- Closes the open end of a floor-frame tube on a welding positioner.
- The tube is 90 × 90 mm with a 3 mm wall and 5 mm outside corner radii. Its end will be cut to suit the cap.
- Outline wanted, seen from the side and measured from the tube's lower edge: upright for 22 mm, then sloping back 38 mm by the time it reaches the 90 mm height.
- The cap is welded on and the joint dressed flush, then painted.
- It carries no working load, only knocks from feet and trucks.
- Four per machine, 240 a year.

Two flat pieces would need a weld across the front of every nose, where it shows. One strip of S235, cut by laser and bent once through 29°, has none, and at 240 a year it needs no press tool.

The sheet is 3 mm thick, like the tube's wall, so both sides of the butt weld heat alike and there is metal to dress flush. The inside bend radius is 3 mm.

The strip is the tube's full 90 mm width. Its four corners are rounded to 5 mm to follow the tube's own corners; square ones would stand proud and have to be ground away.

The model, in FreeCAD:

```python
"""Nose cap, modelled on its side: Y is the height above the tube's lower edge, Z runs across the tube's width from its middle."""

import FreeCAD as App
import Part
from FreeCAD import Vector

TUBE = 90
TUBE_R = 5
NOSE_FLAT, NOSE_RUN = 22, 38  # a nose stands upright, then slopes back
CAP_T = 3
CAP_R = 3


def bent_strip(path, thickness, radius):
    """The section of a bent sheet whose outside follows path, turning left at each corner."""
    ways = [(b - a).normalize() for a, b in zip(path, path[1:])]
    normals = [Vector(-way.y, way.x, 0) for way in ways]
    sides = []
    for depth in (0, thickness):
        side = []
        start = path[0] + normals[0] * depth
        r = radius + thickness - depth
        for p, a, b in zip(path[1:-1], normals, normals[1:]):
            centre = p + (a + b) * ((radius + thickness) / (1 + a.dot(b)))
            middle = (a + b).normalize()
            side.append(Part.LineSegment(start, centre - a * r).toShape())
            side.append(Part.Arc(centre - a * r, centre - middle * r, centre - b * r).toShape())
            start = centre - b * r
        side.append(Part.LineSegment(start, path[-1] + normals[-1] * depth).toShape())
        sides.append(side)
    outer, inner = sides
    first = Part.LineSegment(path[0] + normals[0] * thickness, path[0]).toShape()
    last = Part.LineSegment(path[-1], path[-1] + normals[-1] * thickness).toShape()
    return Part.Face(Part.Wire(outer + [last] + inner[::-1] + [first]))


CAP_PATH = [Vector(0, 0, 0), Vector(0, NOSE_FLAT, 0), Vector(-NOSE_RUN, TUBE, 0)]

strip = bent_strip(CAP_PATH, CAP_T, CAP_R)
cap = strip.translated(Vector(0, 0, -TUBE / 2)).extrude(Vector(0, 0, TUBE))
corners = [e for e in cap.Edges if abs(e.Length - CAP_T) < 0.01 and abs(e.CenterOfMass.y - TUBE / 2) > TUBE / 2 - CAP_T]
cap = cap.makeFillet(TUBE_R, corners)

result = cap
Part.show(result)
```
